- Connects the right-hand beam of a bench top to its post and sets the top's angle: 0, 25, 50 or 80°, front edge down.
- Datum: the pivot axis, an M8 bolt through the post. The plate lies flat on the post's outer side.
- Beam: two M6 bolts 28 mm above the datum, one 42 mm behind it and one 90 mm in front.
- Locking pin: fixed in the post 54 mm below the pivot. Its seat is 11.8 mm in diameter and 1.7 mm long. Pulled out, it leaves a 7.1 mm neck in the plate while the top turns.
- The post is 22.2 mm square and centred on the pivot; the top must stop against it when level.
- Load: up to 177 Nm about the pivot, when the whole load stands over one post.
- Damp garage; 30,000 a year.

The locking pin carries up to 177 Nm at 54 mm, which is 3.3 kN. That force runs along the arc, where the slot opens into the holes and leaves only part of the seat's 11.8 mm width to bear. An 8.5 mm slot would leave 3.3 mm, and over the seat's length of 1.7 mm that is about 584 MPa. I make the slot 7.7 mm wide, which still passes the neck, leaves 4.1 mm and lowers the stress to about 470 MPa. That is still twice the 235 MPa at which S235 yields: the holes' edges would be crushed beside the slot and the top would work loose. So the sheet is S600MC, which yields at 600 MPa and still takes the tab's bend, with an inner radius of one sheet thickness. The pin's seat bears the same stress, so I ask the pin's designer for a steel of class 8.8, which yields at 640 MPa. I stamp the plate from 2.5 mm sheet, so the seat stays below the far face and the pin's head can clamp the plate. It is zinc plated.

Four 12 mm holes lie on the 54 mm radius at the four angles. A 7.7 mm arc slot links them: the neck passes along it, the seat cannot.

The level stop is cut from the plate itself. A 12 mm wide tab is bent inward out of its own window and reaches 11.6 mm across the post's rear face, with 0.35 mm of clearance. The slit round the tab is 2.6 mm wide, just over the sheet's thickness, so the punch stays sturdy.

The outline spreads at the top to reach both beam bolts and narrows below round the arc.

The model, in FreeCAD:

```python
"""Right tilt plate. z = 0 is the face on the post."""

import FreeCAD as App
import Part
from FreeCAD import Vector
from math import cos, pi, radians, sin

M6_HOLE = 6.6
POST = 22.2
TILT_R = 54
TILTS = (0, 25, 50, 80)
PLATE_T = 2.5  # S600MC, for the pin's pressure on the holes' edges
INDEX_HOLE, INDEX_SLOT, TILT_HOLE = 12, 7.7, 8.2  # the slot just passes the pin's 7.1 mm neck, so that the seat keeps 4.1 mm to bear on
PLATE = [(60, 40, 5), (-102, 40, 5), (-102, 10, 10), (-32, -73, 35), (22, -73, 25), (60, 0, 40)]
PLATE_BOLTS = [(42, 28), (-90, 28)]
TAB_ROOT, TAB_L, TAB_W, TAB_Z, TAB_GAP = POST / 2 + 0.35 - PLATE_T, 14.5, 12, -29.5, 2.6  # bent inward out of its window, it meets the post when the top is level

TAB_BEND = radians(90) * 1.38 * PLATE_T
# one half of the window, from the tab's root outward
TAB_CUT = [
    (TAB_ROOT, TAB_W / 2),
    (TAB_ROOT - 1.5, TAB_W / 2),
    (TAB_ROOT - 1.5, TAB_W / 2 + TAB_GAP),
    (TAB_ROOT + TAB_L + TAB_GAP, TAB_W / 2 + TAB_GAP),
]


def on_arc(r, tilt):
    """The point at radius r and a tilt angle, measured from straight down."""
    return Vector(-r * sin(radians(tilt)), -r * cos(radians(tilt)), 0)


def extrude_profile(curves, direction):
    """The solid swept by a closed chain of curves."""
    wire = Part.Wire([c.toShape() for c in curves])
    return Part.Face(wire).extrude(direction)


def extrude_polygon(points):
    """A plate-thick prism on a closed polygon."""
    corners = [Vector(x, y, 0) for x, y in points]
    wire = Part.makePolygon(corners + corners[:1])
    return Part.Face(wire).extrude(Vector(0, 0, PLATE_T))


def index_slot():
    """The arc slot with a larger hole at each tilt angle."""
    inner, outer = TILT_R - INDEX_SLOT / 2, TILT_R + INDEX_SLOT / 2
    first, last = TILTS[0], TILTS[-1]
    middle = (first + last) / 2
    # the end holes are wider than the slot and round off its ends
    slot = extrude_profile(
        [
            Part.Arc(on_arc(inner, first), on_arc(inner, middle), on_arc(inner, last)),
            Part.LineSegment(on_arc(inner, last), on_arc(outer, last)),
            Part.Arc(on_arc(outer, last), on_arc(outer, middle), on_arc(outer, first)),
            Part.LineSegment(on_arc(outer, first), on_arc(inner, first)),
        ],
        Vector(0, 0, PLATE_T),
    )
    holes = [Part.makeCylinder(INDEX_HOLE / 2, PLATE_T, on_arc(TILT_R, a)) for a in TILTS]
    return slot.multiFuse(holes)


plate = extrude_polygon([c[:2] for c in PLATE])
for x, y, radius in PLATE:
    corner = Vector(x, y, PLATE_T / 2)
    edge = min(plate.Edges, key=lambda e: e.CenterOfMass.distanceToPoint(corner))
    plate = plate.makeFillet(radius, [edge])

tilt_hole = Part.makeCylinder(TILT_HOLE / 2, PLATE_T)
bolt_holes = [Part.makeCylinder(M6_HOLE / 2, PLATE_T, Vector(x, y, 0)) for x, y in PLATE_BOLTS]
window = extrude_polygon(TAB_CUT + [(x, -y) for x, y in reversed(TAB_CUT)])
window.translate(Vector(0, TAB_Z, 0))

# the tab bends down from the plate, with an inner radius of one plate thickness
bend_in, bend_out = PLATE_T, 2 * PLATE_T
tab_end = -PLATE_T - (TAB_L - TAB_BEND)
tab_y = TAB_Z - TAB_W / 2
outer_top = Vector(TAB_ROOT, tab_y, PLATE_T)
outer_mid = Vector(TAB_ROOT + bend_out * sin(pi / 4), tab_y, -PLATE_T + bend_out * cos(pi / 4))
outer_low = Vector(TAB_ROOT + bend_out, tab_y, -PLATE_T)
outer_end = Vector(TAB_ROOT + bend_out, tab_y, tab_end)
inner_end = Vector(TAB_ROOT + bend_in, tab_y, tab_end)
inner_low = Vector(TAB_ROOT + bend_in, tab_y, -PLATE_T)
inner_mid = Vector(TAB_ROOT + bend_in * sin(pi / 4), tab_y, -PLATE_T + bend_in * cos(pi / 4))
inner_top = Vector(TAB_ROOT, tab_y, 0)
tab = extrude_profile(
    [
        Part.Arc(outer_top, outer_mid, outer_low),
        Part.LineSegment(outer_low, outer_end),
        Part.LineSegment(outer_end, inner_end),
        Part.LineSegment(inner_end, inner_low),
        Part.Arc(inner_low, inner_mid, inner_top),
        Part.LineSegment(inner_top, outer_top),
    ],
    Vector(0, TAB_W, 0),
)

for tool in [tilt_hole, *bolt_holes, index_slot(), window]:
    plate = plate.cut(tool)
result = plate.fuse(tab).removeSplitter()
Part.show(result)
```
